- Output shaft of a flat motor. Datum: lower face of the rear bearing, z 0.
- Rear bearing 8 x 16 x 5, from z 0; the shaft slides in it. Solid floor at z -0.5.
- Rotor: 10 mm bore, z 8.9 to 10.7, to be centred.
- Disc spring: 10.3 mm bore, flat land 24 across with its top at z 12.5; three M2 screws from below on radius 8.5. It pushes up with 175 N and has 0.6 mm of travel left, which a push on the shaft must not use up.
- Front bearing 8 x 22 x 7, from z 15.5, inner ring 12.5 across; it takes the 175 N.
- Cover: underside at z 15.5 with a 28 mm bore. The shaft leaves the cap at z 24.5.
- Driven hub: 8 mm h7, 19 long, flat 12 long and 7 across.
- 0.9 N m; 10 N sideways on the tip, or 0.25 N m of bending at the front bearing.
- 1,000 yearly, indoors.

Loads are light: on the 7.6 mm run-out by the front bearing, 0.9 N m of torque is 10 MPa and 0.25 N m of bending 6 MPa. Free-cutting 303 stainless therefore serves. The shaft is turned from both ends and both journals are ground between centres, with run-outs 1.1 mm wide beside them.

The front seat is 8.005 mm, a light press; the rest is 7.99 mm, so the rear end floats. A 9.96 mm collar centres the rotor. It ends 0.5 mm above the rear bearing, so a push stops there before the spring's last 0.6 mm is used, with 0.4 mm still left to the floor.

The flange is 2 mm thick, to hold the M2 threads. At its root the spring's force gives 175 / (2π x 6) x 6 = 28 N mm per mm, or 42 MPa. At 29 mm across it cannot pass the cover's bore, so the shaft stays in when the cap is off. A 12 mm shoulder touches only the front bearing's inner ring.

The model, in CadQuery:

```python
"""Shaft. Its z 0 is its rear end, 0.4 mm above the brief's datum.

Names in _Z, BOSS_TOP and CAP_TOP count from the case's back face, 1.5 mm below that datum.
"""

import math
import cadquery as cq

EDGE = 0.3  # broken edges and lead-ins
SLIP = 0.04  # play of a pilot in its bore, taken off the pilot
DRILL_POINT = 118
BASE_T = 4
SEAT_Z = 5.5
REAR_BEARING_Z = 1.5  # shoulder for the rear bearing's outer ring
COVER_H = 13
BOSS_H = 5.5
CAP_RIM_T = 2
CAP_LAND_H = 1.5
CAP_SPIGOT_H = 5
CAP_POCKET_H = 7  # for the front bearing and the shim
CAP_H = CAP_SPIGOT_H + CAP_LAND_H + CAP_RIM_T
STATOR_H = 4.5
ROTOR_FLOOR = 2  # top of web and centre, above the rim's underside
ROTOR_BORE = 10  # H7: the shaft's collar centres it and lets it settle on the teeth
LINING_T = 0.2  # as faced and lapped on the rotor
SHEET_T = 1
SPRING_T = 0.4
SPRING_CONE = 1.2
SPRING_TRAVEL = 0.8
SPRING_THREAD, SPRING_SCREWS, SPRING_SCREW_R = 2, 3, 8.5  # at 0.3 N m each they hold 2.9 N m by friction
BEARING_608 = (8, 22, 7, 12.5)
BEARING_688 = (8, 16, 5, 10.6)
SHIM_T = 0.5
COVER_Z = BASE_T
BOSS_TOP = COVER_Z + COVER_H + BOSS_H
CAP_Z = BOSS_TOP - CAP_SPIGOT_H
CAP_TOP = CAP_Z + CAP_H
LINING_Z = SEAT_Z + STATOR_H
ROTOR_Z = LINING_Z + LINING_T
SHEET_Z = ROTOR_Z + ROTOR_FLOOR
SPRING_Z = SHEET_Z + SHEET_T - SPRING_TRAVEL
SHIM_Z = CAP_Z + CAP_POCKET_H - SHIM_T
FRONT_BEARING_Z = SHIM_Z - BEARING_608[2]
SHAFT_Z = REAR_BEARING_Z + 0.4  # its end stays clear of the floor when it is pushed to its stop
SHAFT_D, SHAFT_OUT = 8, 19
SHAFT_SEAT_D = SHAFT_D + 0.005  # k5 in the front bearing
SHAFT_SLIP_D = SHAFT_D - 0.01  # h7 at the output end, g6 in the rear bearing
FLAT_L = 12
FLAT_DEPTH = 1
FLANGE_D, FLANGE_T = 29, 2
SHOULDER_D = 12  # bears on the front bearing's inner ring
COLLAR_D = ROTOR_BORE - SLIP  # centres rotor and spring
STOP_GAP = 0.5  # the collar's end meets the rear bearing if the shaft is pushed in
RELIEF_D, RELIEF_W = 7.6, 1.1  # run-outs for the grinding wheel
CENTRE_D, CENTRE_DEPTH, CENTRE_MOUTH = 1.6, 3.5, 3.35  # DIN 332 A1.6, 60 degrees
SHAFT_L = CAP_TOP + SHAFT_OUT - SHAFT_Z
STOP_AT = REAR_BEARING_Z + BEARING_688[2] + STOP_GAP - SHAFT_Z
FLANGE_AT = SPRING_Z + SPRING_CONE + SPRING_T - SHAFT_Z
FLANGE_TOP = FLANGE_AT + FLANGE_T
SHOULDER_AT = FRONT_BEARING_Z - SHAFT_Z
SEAT_END = SHOULDER_AT + BEARING_608[2]


def point_of(diameter, angle=DRILL_POINT):
    """Height of a drill's point."""
    return diameter / 2 / math.tan(math.radians(angle / 2))


def turned(*points):
    """A half section revolved about Z, from (diameter, z) corners."""
    return (
        cq.Workplane("XZ")
        .polyline([(d / 2, z) for d, z in points])
        .close()
        .revolve(360, (0, 0), (0, 1))
    )


cone = point_of(CENTRE_MOUTH - CENTRE_D, 60)
shaft = turned(
    (0, 0), (SHAFT_SLIP_D - 2 * EDGE, 0), (SHAFT_SLIP_D, EDGE), (SHAFT_SLIP_D, STOP_AT), (COLLAR_D - 2 * EDGE, STOP_AT),
    (COLLAR_D, STOP_AT + EDGE), (COLLAR_D, FLANGE_AT), (FLANGE_D, FLANGE_AT), (FLANGE_D, FLANGE_TOP - EDGE),
    (FLANGE_D - 2 * EDGE, FLANGE_TOP), (SHOULDER_D, FLANGE_TOP), (SHOULDER_D, SHOULDER_AT), (SHAFT_SEAT_D, SHOULDER_AT),
    (SHAFT_SEAT_D, SEAT_END), (SHAFT_SLIP_D, SEAT_END), (SHAFT_SLIP_D, SHAFT_L - EDGE), (SHAFT_SLIP_D - 2 * EDGE, SHAFT_L),
    (0, SHAFT_L),
)

# Threads for the spring's screws, under the front bearing
shaft = shaft.cut(
    cq.Workplane("XY")
    .polarArray(SPRING_SCREW_R, 0, 360, SPRING_SCREWS)
    .circle(SPRING_THREAD / 2)
    .extrude(SHAFT_L)
)

# Run-outs beside both ground journals
for z in (STOP_AT - RELIEF_W, SHOULDER_AT):
    shaft = shaft.cut(
        cq.Workplane("XY", origin=(0, 0, z))
        .circle(SHOULDER_D / 2)
        .circle(RELIEF_D / 2)
        .extrude(RELIEF_W)
    )

# Centre holes
for end, way in ((0, 1), (SHAFT_L, -1)):
    shaft = shaft.cut(
        turned(
            (0, end), (CENTRE_MOUTH, end), (CENTRE_D, end + way * cone), (CENTRE_D, end + way * CENTRE_DEPTH),
            (0, end + way * (CENTRE_DEPTH + point_of(CENTRE_D))),
        )
    )

# Flat for the load's set screw
shaft = shaft.cut(
    cq.Workplane("XY", origin=(SHAFT_D / 2 - FLAT_DEPTH, 0, SHAFT_L - FLAT_L))
    .box(SHAFT_D, SHAFT_D, FLAT_L, centered=(False, True, False))
)

result = shaft
```
